Each 10 kV bushing on our outdoor transformer ends in a live M12 stud, sealed by a rubber ring where it leaves the insulator. Design the cap that presses on this ring and keeps rain and sun off it. Three a unit, 3,600 a year.

Measure from the insulator's top face, which is 45 across. Below it the insulator widens, to 45.7 at 3 down. The ring is stretched onto the stud. It is 23 across and 10 high when free, and should be squeezed to 8. Round it lies a hard fibre washer, 28 inside, 45 outside and 1 thick, which is to carry the rest of the nut's force. The stud ends 91 up. A brass washer, 20 across, and the nuts take 24.8 of that, and 45 must stay free for the customer's cable lug.

Expect -40 to +40 °C and decades of sun.

The cap sits against a live stud in sun and rain for decades. Glazed porcelain doesn't age there, and the nut loads it mainly in compression. It is turned before firing, which suits a round part at 3,600 a year.

Inside are two steps. The outer one rests on the fibre washer. The inner one, 28 across, is 7 higher, so with the 1 mm washer the rubber ring has exactly 8 of height. Squeezed, the ring spreads to about 26 and still has room. Further tightening goes into the washer and can't crush the rubber.

A skirt, 48 inside, hangs 3 below the insulator's top, with 1.15 of play all round at its lower edge. Water drips off outside the joint.

The cap is 24 high, of which 21 stands above the insulator. That just leaves the 45 of free stud. It widens from 28 at the top to 57 at the skirt, which leads the force from the small brass washer out to the fibre one. The stud hole is 13.5.

The part in CadQuery (millimetres):

```python
"""HV cap. Origin on the axis at the skirt's lower edge, 3 below the insulator's top face; +Z points up."""

import cadquery as cq

HV_CAP_H = 24
SEAL_GAP = 8
HV_SEAT_D = 28
CAP_SKIRT, CAP_WASHER_T = 3, 1  # a cap laps over its insulator, and keeps rain and sun off the seal


def outline(corners):
    """A polygon whose corners are (u, v), or (u, v, radius) where rounded."""
    points = [corner[:2] for corner in corners]
    sketch = cq.Sketch().polygon([*points, points[0]])
    for u, v, radius in (corner for corner in corners if len(corner) == 3):
        sketch = sketch.reset().vertices(cq.selectors.NearestToPointSelector((u, v, 0))).fillet(radius)
    return sketch.reset()


def cap_hollow(bore, seat, skirt, height):
    """The inside of a cap from the top down, by these radii: stud hole, seat of the seal, and skirt."""
    seat_z, roof_z = CAP_SKIRT + SEAL_GAP, CAP_SKIRT + CAP_WASHER_T
    return [(bore, height), (bore, seat_z), (seat, seat_z, 1), (seat, roof_z), (skirt, roof_z, 1), (skirt, 0)]


profile = outline([(28.5, 0, 3), (28.5, 8, 4), (19, 13, 5), (14, HV_CAP_H, 3), *cap_hollow(6.75, HV_SEAT_D / 2, 24, HV_CAP_H)])

result = cq.Workplane("XZ").placeSketch(profile).revolve(360, (0, 0, 0), (0, 1, 0))
```
